A surgical instrument bends inside the patient like a small spine. This is its short link, between two joints whose axes cross at right angles.

- Joint centres 8.6 mm apart; upper axis along x, lower along y. Each bends ±60°.
- Nothing may stand outside 8 mm diameter.
- The neighbours end in rolling lands of 2.4 mm radius, 1.4 mm to each side, with their faces 2.1 mm from the joint's centre. A round tooth of 1.46 mm beside one end of the land and a 1.5 mm notch at the other keep the links in step.
- A strap 1 mm thick ties each pair of links by 1 mm pins at the lands' centres.
- Ropes of 0.6 mm lie on a 6.2 mm circle, 22.5° apart. Twelve pass through, none on the x or y axis. Two end here, on the y axis, from above. A rope pulls with 100 N at the most.
- At rest the ropes press a joint shut with up to 490 N.
- Body fluids, sterilising. 320 a year.

The contact decides the material. Between tooth and notch, less the strap's slot, the lands touch over 1.6 mm. Two 2.4 mm radii under 490 N then see about 3,000 MPa. Only hardened steel bears that, and only for a limited number of uses, so I take 420 stainless and harden it last.

The blank is 8 mm bar turned to length. Both rolling ends are milled, the lower turned by 90° from the upper. The body between them is 4.4 mm long. At full bend each link tilts 30° from the middle plane; with 0.3 mm chamfers the rims still pass 0.58 mm apart.

A 1.1 mm slot splits each land for the strap, and a 1 mm cross hole at the land's centre takes its pin. The twelve through holes are 0.7 mm with 0.9 mm bell mouths, so that no rope slides over an edge. Two blind seats, 3 mm deep, take the ends of the other two. Brazing, at over 600 °C, would soften the hardened lands, so these ends are soldered in with gold-tin, which melts at 280 °C. A pull of 100 N shears the solder round a 0.6 mm rope at 18 MPa, far less than it bears.

CAD program (CadQuery, mm):

```python
"""Cross link."""

import math
import cadquery as cq


def ring(diameter, count, start=0):
    """Spots on a bolt circle."""
    turns = [math.radians(start + 360 * k / count) for k in range(count)]
    return [(diameter / 2 * math.cos(a), diameter / 2 * math.sin(a)) for a in turns]


SHAFT_D = 8
ROLL_R, LAND_HALF, LAND_END, FACE_UP, RIM_CHAMFER = 2.4, 1.4, 1.8, 0.3, 0.3  # the faces stand so far beyond the centres, which makes up for the holes' play
STRAP_R = 0.95
STRAP_PIN = (1, 4)
STRAP_SLOT = 1.1
TOOTH_D, NOTCH_D, TOOTH_FROM, NOTCH_FROM = 1.46, 1.5, 1.4, 1.35
FACE_GAP = ROLL_R - FACE_UP  # from a joint's middle to each face
CROSS_L = 8.6
WIRE_HOLE = 0.7
WIRE_MOUTH = 0.9
LINK_ROPES = ring(6.2, 16)
WIRE_HOLES, PITCH_HOLES = [xy for k, xy in enumerate(LINK_ROPES) if k % 4], LINK_ROPES[4::8]
ROPE_SEAT = 3


def rolling_end(body):
    """Two lands on a link's upper face, round about a pin along x, with a slot for the strap between them, a tooth on one side and a notch on the other.
    The joint's middle is at z = 0. The lands bear 490 N of preload at 3000 MPa, which 52 HRC stands for a tool's few uses."""
    shoulder = math.sqrt(ROLL_R**2 - LAND_HALF**2) - ROLL_R
    lands = (
        cq.Workplane("YZ")
        .workplane(offset=-LAND_END)
        .moveTo(-LAND_HALF, -FACE_GAP)
        .lineTo(LAND_HALF, -FACE_GAP)
        .lineTo(LAND_HALF, shoulder)
        .threePointArc((0, 0), (-LAND_HALF, shoulder))
        .close()
        .extrude(LAND_END + TOOTH_FROM)
    )
    tooth = (
        cq.Workplane("YZ")
        .workplane(offset=TOOTH_FROM)
        .center(0, -ROLL_R / 2)
        .slot2D(ROLL_R + TOOTH_D, TOOTH_D, 90)
        .extrude(LAND_END - TOOTH_FROM)
    )
    notch = (
        cq.Workplane("YZ")
        .workplane(offset=-LAND_END)
        .circle(NOTCH_D / 2)
        .extrude(LAND_END - NOTCH_FROM)
    )
    slot_depth = ROLL_R + STRAP_R + 0.15
    strap_slot = (
        cq.Workplane("XY")
        .workplane(offset=-slot_depth)
        .slot2D(2 * (LAND_HALF + 0.1) + STRAP_SLOT, STRAP_SLOT, 90)
        .extrude(slot_depth + 1)
    )
    pin_hole = (
        cq.Workplane("YZ")
        .center(0, -ROLL_R)
        .circle(STRAP_PIN[0] / 2)
        .extrude(SHAFT_D, both=True)
    )
    return body.union(lands.union(tooth).cut(notch)).cut(strap_slot).cut(pin_hole)


def upended(body):
    """Swaps the two joints, and x with y."""
    return body.rotate((0, 0, -CROSS_L / 2), (1, -1, -CROSS_L / 2), 180)


link = (
    cq.Workplane("XY")
    .workplane(offset=FACE_GAP - CROSS_L)
    .circle(SHAFT_D / 2)
    .extrude(CROSS_L - 2 * FACE_GAP)
    .edges("%CIRCLE")
    .chamfer(RIM_CHAMFER)
    .faces(">Z")
    .workplane()
    .pushPoints(WIRE_HOLES)
    .hole(WIRE_HOLE)
    .faces(">Z")
    .workplane()
    .pushPoints(PITCH_HOLES)
    .hole(WIRE_HOLE, ROPE_SEAT)
)

# Countersunk and tumbled, so that a rope slides over no edge.
link = (
    link.faces("<Z or >Z")
    .edges(cq.selectors.RadiusNthSelector(0))
    .chamfer((WIRE_MOUTH - WIRE_HOLE) / 2)
)

# Its upper joint lies along x at z = 0, its lower one along y.
link = upended(rolling_end(link))
link = upended(rolling_end(link))

result = link
```
